Two fuses work in series here: a sand-filled one inside this part, and a gas-producing tube that plugs in from above.

Datum: the tube's axis, z = 0 at the seat of its flange.

- Tube: flange 39 mm across, held by a nut with a 45 × 2 thread and sealed by a ring of 34 mm bore and 2 mm cord. Below it, two opposite keys, 4.5 mm wide towards +y and 3 mm towards −y, reach 15.4 mm from the axis and 10 mm down. The tube's end hangs to z = −87.
- Terminals: a 7.94 mm button facing the axis at x = −12.7, z = −34; a 5/16 inch stud pointing down at x = −105, its 19 mm collar seating at z = −150 on the trunnion, the pivot casting, whose cheeks stand 25.8 mm apart round the case and its lid.
- Contents: 1.1 m of silver ribbon, 3.6 mm wide, in about 0.23 litres of sand, laid in by hand.
- Exhaust gas passes 52 loose 5 mm copper balls and leaves below. A 23.5 mm screen, pressed in at z = −117, keeps the balls in. A spout, leaning 25° towards +x on its way down, is glued over a 23.2 mm stub.
- Lid: 3.5 mm thick, glued over the chamber's opening at y = −9, with grooves for the partitions.
- The fall of the fuse puts up to 80 N m on the stud.
- Insulator sheds begin at x = −163.

Hand filling decides the form: a flat chamber open along one broad side, joined by a ribbed web to a round exhaust chamber. Both are one moulding in flame-retardant glass-filled PBT, with the two terminals moulded in.

Thirteen supports with 1.2 mm slots hold the corrugated ribbon on edge. They and the partitions, which keep the ribbon's legs apart, point towards the opening, so they draw with the main tool. The walls are 3.5 mm.

A slide forms the exhaust bore from above, so the bore widens from 21.5 to 28 mm. A flat beside the button lets the core draw past it. The mouth carries the thread, a seal groove 1.6 mm deep and two unlike notches, so the tube fits only one way round.

Three slots 3.2 mm wide form the outlet, about 120 mm² in all at the top; their draft narrows this to about 111 mm² at the lower end. A 5 mm ball can neither pass nor seal one. The moulded-in stud takes the fall, which needs a drop test.

The part in build123d (millimetres):

```python
"""Limiter housing. Here z = 0 lies 51 mm above the brief's datum: the tube's flange seats at z = -51."""

from build123d import *

LEAN = 25
MOULD_DRAFT = 1
UNC_5_16 = (7.94, 1.41, 12.7, 6.7, 14.8, 2)
PIVOT_X, PIVOT_Z = 118, -211
STUD_X = 4
STUD_SEAT = 10
STUD_L = 19.05
STUD_BEDDED = 20
STUD_TOP = 31
STUD_COLLAR_D, STUD_COLLAR_T, STUD_NECK_D, STUD_NECK_L = 19, 5, 12.7, 6  # the collar takes the blow of the falling unit without rocking
STUD_HEAD = [(STUD_COLLAR_D / 2, -STUD_COLLAR_T), (STUD_COLLAR_D / 2, -1), (7.5, 0), (7.5, STUD_BEDDED), (3, STUD_BEDDED), (3, STUD_TOP), (0, STUD_TOP)]
TUBE_X = 227
CORE_D = 22
NECK_END = -108
MOUTH_Z = -51
FLANGE_D = 39
KEYS, KEY_R, KEY_L = ((1, 4.5), (-1, 3)), 15.4, 10  # side and width: unlike, and so long that the nut catches only once they are in their notches
NUT_D = 50
NUT_Z = (-67, -37)
NUT_THREAD = 45
THREAD_Z = MOUTH_Z - 8
SEAL_GROOVE = (16.8, 19.5)
SEAL_DEPTH = 1.6
SEAT_FALL = 0.5  # flange and mouth meet on a flat cone, which gives the flange its draft
RING_T = 4
CLIP_T = 0.91
CLIP_X = -11.7
CLIP_DIMPLE = (3, 0.5)
BUTTON_Z, BUTTON_X, BUTTON_L, BUTTON_D, BUTTON_GROOVES, BUTTON_EDGE = -85, CLIP_X - CLIP_T / 2 - CLIP_DIMPLE[1], 30, 7.94, (7, 14), 0.6
CLIP_Z = NECK_END - RING_T - CLIP_T / 2
WALL = 3.5
CASE_FRONT = -9
CASE_BACK = 12
CASE_EDGE = 2.2
STUB_L = 5
STUD_AT = (PIVOT_X + STUD_X - TUBE_X, PIVOT_Z + STUD_SEAT + STUD_COLLAR_T)
CASE = [(-117.5, 36.5, 11), (-117.5, STUD_AT[1] + 0.5, 5), (-94, STUD_AT[1] + 0.5, 1), (-94, -214, 6), (-38.5, -214, 10), (-38.5, -109, 2),
        (-32.5, -103, 5), (-32.5, -74.5, 7), (-62, -74.5, 2), (-62, 36.5, 11)]
CASE_RIBS, TOP_RIB, WEB_RIBS = (-7, -34), -81, (-123, -139, -155, -169)
ELBOW_Z = -196
EXHAUST_D = (28.6, 35)
EJECTOR_D, EJECTORS = 7, ((-78, 16.7), (-130, 15.4))  # z and y of the pins' marks
EXHAUST_BORE = (21.5, 26, 28)
STUB_D = 23.2
PORT_W, PORTS = 3.2, ((-5.6, 11), (0, 17), (5.6, 11))  # y and length: slots, which the shot can neither pass nor seal
SCREEN_Z = -168
SCREEN_D = 23.5
RIBBON_T = 0.3
RIBBON_W = 3.6
WAVE_H = 11
WAVE_RUN = 10
SUPPORT_SLOT = 1.2
RIBBON_X, RIBBON_END = BUTTON_X - BUTTON_L - RIBBON_T / 2, STUD_AT[1] + STUD_TOP + RIBBON_T / 2
RIBBON_LEGS = ((-52.5, 7, -4), (-77, -4, 19), (-103, 19, 0))  # x, and from and to in runs above the stud
RUNS = [(x - (-1) ** k * WAVE_H / 2, *[RIBBON_END + (start + (1 if end > start else -1) * n) * WAVE_RUN for n in (k, k + 1)])
        for x, start, end in RIBBON_LEGS for k in range(abs(end - start))]
RIBBON_PATH = [(RIBBON_X, BUTTON_Z + 3), (RIBBON_X, RUNS[0][1]), *[(x, z) for x, *ends in RUNS for z in ends], (STUD_AT[0] + 2.5, RIBBON_END)]
MIDDLES = [((x0 + x1) / 2, (z0 + z1) / 2) for (x0, z0), (x1, z1) in zip(RIBBON_PATH, RIBBON_PATH[1:])]
SUPPORTS = MIDDLES[4:-1:8]
PARTITIONS = [(-65, -62.5, -192, -75), (-92, -89, STUD_AT[1] + 0.7, 14), (-116, -89, STUD_AT[1] + 1.7, STUD_AT[1] + 4.5),
              (-116, -94.5, STUD_AT[1] + 2, STUD_AT[1] + STUD_BEDDED + 1)]
UP = (Align.CENTER, Align.CENTER, Align.MIN)
DOWN = (Align.CENTER, Align.CENTER, Align.MAX)


def outline(corners):
    with BuildSketch() as sketch:
        Polygon(*[c[:2] for c in corners], align=None)
        for x, y, radius in (c for c in corners if len(c) > 2):
            fillet(sketch.vertices().sort_by_distance((x, y))[0], radius)
    return sketch.sketch.face()


def box_outline(x0, x1, z0, z1, *radius):
    return outline([(x0, z0, *radius), (x1, z0, *radius), (x1, z1, *radius), (x0, z1, *radius)])


def disc(x, y, d):
    return Face(Wire.make_circle(d / 2, Plane((x, y, 0))))


def spun(corners):
    """A body of revolution about z from corners (r, z)."""
    return Solid.revolve(Plane.XZ * outline(corners), 360, Axis.Z)


def raised(face, start, end, taper=0, edge=0):
    """A face in xy extruded from z = start to end, leaning in by taper, its last edge rounded."""
    body = Solid.extrude(face, (0, 0, abs(end - start)))
    if taper:
        body = body.draft(body.faces().sort_by(Axis.Z)[1:-1], Plane.XY, taper)
    if edge:
        body = body.fillet(edge, body.faces().sort_by(Axis.Z)[-1].edges())
    return Pos(0, 0, start) * (body if end > start else body.mirror(Plane.XY))


def side(face, start, end, taper=0, edge=0):
    """A side outline (x, z) extruded from y = start to end."""
    return Plane.XZ * raised(face, -start, -end, taper, edge)


def slab(face, half, taper=0, edge=0):
    """A side outline extruded both ways from the parting y = 0."""
    return [side(face, 0, y, taper, edge) for y in (half, -half)] if taper else [side(face, -half, half)]


def hollow(outer, bore, length):
    with BuildPart() as part:
        Cylinder(outer / 2, length, align=UP)
        Cylinder(bore / 2, length, align=UP, mode=Mode.SUBTRACT)
    return part.part


def case_outline(inset):
    return Face(outline(CASE).outer_wire().offset_2d(-inset))


def make_button_terminal():
    with BuildPart() as part:  # the grooves seal it in the moulding
        Cylinder(BUTTON_D / 2, BUTTON_L, align=UP)
        chamfer(part.edges().sort_by(Axis.Z)[0], BUTTON_EDGE)
        add([Pos(0, 0, z) * hollow(2 * BUTTON_D, BUTTON_D - 2, 3) for z in BUTTON_GROOVES], mode=Mode.SUBTRACT)
    return part.part


def make_stud():
    """A wide collar seats on the trunnion, a neck and a knurled head anchor it, a post keeps the ribbon's joint off the plastic"""
    with BuildPart() as part:
        Cylinder(UNC_5_16[0] / 2, STUD_COLLAR_T + STUD_L, align=DOWN)
        add(spun([(0, -STUD_COLLAR_T), *STUD_HEAD]))
        add(hollow(STUD_COLLAR_D, STUD_NECK_D, STUD_NECK_L), mode=Mode.SUBTRACT)
    return part.part


BUTTON_PLACE = Location((BUTTON_X, 0, BUTTON_Z), (0, -90, 0))
STUD_PLACE = Pos(STUD_AT[0], 0, STUD_AT[1])
MITRE = Location((0, 0, ELBOW_Z), (0, -LEAN / 2, 0))
SPOUT = Location((0, 0, ELBOW_Z), (0, -LEAN, 0))


def exhaust_bore():
    """The chamber with its screen ledge, its outlet ports and a mouth that matches the tube's flange"""
    low, middle, high = EXHAUST_BORE
    rim = MOUTH_Z - SEAT_FALL * (FLANGE_D - high - 0.6) / (FLANGE_D - CORE_D)
    with BuildPart() as part:
        add(spun([(0, ELBOW_Z - 5), (low / 2, ELBOW_Z - 5), (SCREEN_D / 2 - 0.9, SCREEN_Z), (SCREEN_D / 2 - 0.2, SCREEN_Z), (SCREEN_D / 2 - 0.2, SCREEN_Z + 2),
                  (middle / 2, CLIP_Z - 3), (high / 2, rim - 0.6), (high / 2 + 0.3, rim), (FLANGE_D / 2, MOUTH_Z), (0, MOUTH_Z)]))
        split(bisect_by=Plane(MITRE).offset(2))
        add([raised(box_outline(1 - length / 2, 1 + length / 2, y - PORT_W / 2, y + PORT_W / 2, 1.2), ELBOW_Z + 6, ELBOW_Z - 2 * STUB_L, 0.6) for y, length in PORTS])
        add(slab(box_outline(-high, BUTTON_X, ELBOW_Z, BUTTON_Z), high), mode=Mode.SUBTRACT)  # a flat, so that the core draws past the button
        for way, width in KEYS:
            add(raised(box_outline(-width / 2 - 0.3, width / 2 + 0.3, *sorted((0, way * (KEY_R + 0.4))), 1), MOUTH_Z, MOUTH_Z - KEY_L - 0.3, 0.6))
    return part.part


def partition_outlines(spare):
    return [box_outline(x0 - spare, x1 + spare, z0 - spare, z1 + spare) for x0, x1, z0, z1 in PARTITIONS]


def partitions(spare=0):
    """Bonded into grooves of the lid, they keep the arcs of the ribbon's legs apart, and the last two bed the stud"""
    return [side(face, CASE_BACK - WALL, CASE_FRONT, 0.6) for face in partition_outlines(spare)]


floor = CASE_BACK - WALL
with BuildPart() as part:
    add(spun([(0, ELBOW_Z - 5), (EXHAUST_D[0] / 2 - 0.1, ELBOW_Z - 5), (EXHAUST_D[1] / 2, NUT_Z[0]), (EXHAUST_D[1] / 2, THREAD_Z - 0.4), (NUT_THREAD / 2, THREAD_Z), (NUT_THREAD / 2, MOUTH_Z), (0, MOUTH_Z)]))
    split(bisect_by=Plane(MITRE))
    with BuildPart(mode=Mode.PRIVATE) as stub:  # locates the spout
        add(SPOUT * raised(disc(0, 0, STUB_D), -2 * STUB_L, 2 * STUB_L))
        split(bisect_by=Plane(MITRE).offset(-STUB_L))
        split(bisect_by=Plane(MITRE), keep=Keep.BOTTOM)
    add(stub.part)
    add([side(disc(0, z, EJECTOR_D), -y, -NUT_D / 2) for z, y in EJECTORS], mode=Mode.SUBTRACT)
    add([side(outline(CASE), 0, CASE_FRONT, MOULD_DRAFT), side(outline(CASE), 0, CASE_BACK, MOULD_DRAFT, CASE_EDGE)])
    add(slab(box_outline(-39, -12, -108, -77), 7.5, MOULD_DRAFT))
    add(side(box_outline(-32, -16.9, -105, BUTTON_Z - 6.2, 1.5), 7.5, -4, MOULD_DRAFT), mode=Mode.SUBTRACT)
    add(slab(outline([(-39, -106), (-39, -181), (-28, -179, 12), (-12, -190), (-12, -106)]), 1.7, MOULD_DRAFT))
    for z in WEB_RIBS:
        add(slab(box_outline(-39, -12, z - 1.2, z + 1.2), 4, MOULD_DRAFT))
    for rib in [box_outline(-63, -59.5, z - 1.2, z + 1.2, 0.8) for z in CASE_RIBS] + [box_outline(TOP_RIB - 2, TOP_RIB + 2, 35, 39, 0.8)]:
        add([side(rib, 0, y, MOULD_DRAFT) for y in (CASE_FRONT + 3, CASE_BACK - CASE_EDGE)])
    add(side(case_outline(WALL), CASE_FRONT, floor, MOULD_DRAFT, 1), mode=Mode.SUBTRACT)
    add(partitions())
    for x in (STUD_AT[0] - 8.2, STUD_AT[0] + 7.4):  # two slots core the stud's bed
        add(side(box_outline(x - 1.4, x + 1.4, STUD_AT[1] + 3, STUD_AT[1] + STUD_BEDDED - 3, 1), CASE_BACK, 6.8, MOULD_DRAFT), mode=Mode.SUBTRACT)
    for x, z in SUPPORTS:  # the ribbon stands in their slots
        add(side(box_outline(x - 2.6, x + 2.6, z - 1.2, z + 1.2), floor, -RIBBON_W / 2, MOULD_DRAFT))
        add(side(box_outline(x - SUPPORT_SLOT / 2, x + SUPPORT_SLOT / 2, z - 2, z + 2), -RIBBON_W / 2, RIBBON_W / 2, MOULD_DRAFT), mode=Mode.SUBTRACT)
    add(exhaust_bore(), mode=Mode.SUBTRACT)
    add(Pos(0, 0, MOUTH_Z - SEAL_DEPTH) * hollow(2 * SEAL_GROOVE[1], 2 * SEAL_GROOVE[0], SEAL_DEPTH), mode=Mode.SUBTRACT)
    add([BUTTON_PLACE * make_button_terminal(), STUD_PLACE * make_stud()], mode=Mode.SUBTRACT)

result = part.part
```
